Between the camera head of an outdoor robot and its deck goes a closed base that carries the head's plug socket and slip ring, 100 a year; heights are from the tops of four posts at (±74, ±74), which bear the 12 kg head. The head's 180 mm square flange sits above it at 29 mm on a 2 mm seal with metal spacers, has M6 bolts over the posts and M4 threads at (±80, ±50), and its motor plate hangs down to 12.7, the motor's plug socket to 9.7. The deck lies 4 mm below the post tops, with a 175 mm square foam seal on it; the socket needs a 20 mm hole at (−46, 0), and the slip ring stands on three M3 pillars on a 32 mm circle.

I mill the base from 6061-T6 plate: one block 180 mm square and 30 high, in two set-ups and a drilling jig. At 100 a year that saves a casting pattern, and the faces come out flat for their seals.

From above, a 152 mm pocket with 62 mm corner radii makes room for the motor. Its floor is 6 mm thick, so the motor's plug socket, the lowest part above it, clears it by 3.7 mm. The large radii leave the corners solid, and there the M6 bolts clamp head, base and posts metal to metal.

From below, a recess 176 mm square and 3 mm deep takes the foam. The rim left around it hangs to 1 mm above the deck and sheds rain before it reaches the seal.

Four counterbored holes let M4 screws hold the base to the head, so that the two can be handled as one unit. A 3 mm hole lets air through the floor.

The part in CadQuery (millimetres):

```python
"""Riser. z = 0 is the lower edge of its rim, 3 below the post tops."""

import cadquery as cq

CLEAR = {1.6: 1.8, 3: 3.4, 4: 4.5, 5: 5.5, 6: 6.6, 8: 9}  # ISO 273 medium
BASE = 180
BASE_R = 10
BASE_BOLT = 74
RISER_H = 30
RISER_RECESS, RISER_FLOOR, RISER_SCREW, RISER_SCREW_Z = (176, 10.5, 3), 9, (80, 50), 12
PEDESTAL = 160
PEDESTAL_R = 66
SLIP_CIRCLE = 32
SLIP_THREAD = 3
SOCKET_AT = (-46, 0)
SOCKET = 20.3
BREATHER, BREATHER_AT = 3, (46, -20)  # the head breathes through the floor


def rounded_square(side, radius, height, z=0):
    return (
        cq.Workplane("XY", origin=(0, 0, z))
        .rect(side, side)
        .extrude(height)
        .edges("|Z")
        .fillet(radius)
    )


def riser_pocket():
    return rounded_square(PEDESTAL - 8, PEDESTAL_R - 4, RISER_H, RISER_FLOOR)


riser = (
    rounded_square(BASE, BASE_R, RISER_H)
    .cut(riser_pocket())
    .cut(rounded_square(*RISER_RECESS))  # a drip edge round the deck gasket
)

# base bolts, and the slip ring's threads, breather and socket through the floor
riser = (
    riser.faces(">Z").workplane(origin=(0, 0, 0))
    .rarray(2 * BASE_BOLT, 2 * BASE_BOLT, 2, 2)
    .hole(CLEAR[6])
    .faces(">Z").workplane(origin=(0, 0, 0))
    .polarArray(SLIP_CIRCLE / 2, 30, 360, 3)
    .hole(SLIP_THREAD)
    .faces(">Z").workplane(origin=(0, 0, 0))
    .pushPoints([BREATHER_AT])
    .hole(BREATHER)
    .faces(">Z").workplane(origin=(0, 0, 0))
    .pushPoints([SOCKET_AT])
    .hole(SOCKET)
)

# riser screws, sunk from below
riser = (
    riser.faces("<Z").workplane(origin=(0, 0, 0))
    .rarray(2 * RISER_SCREW[0], 2 * RISER_SCREW[1], 2, 2)
    .cboreHole(CLEAR[4], 8, RISER_SCREW_Z)
)

result = riser
```
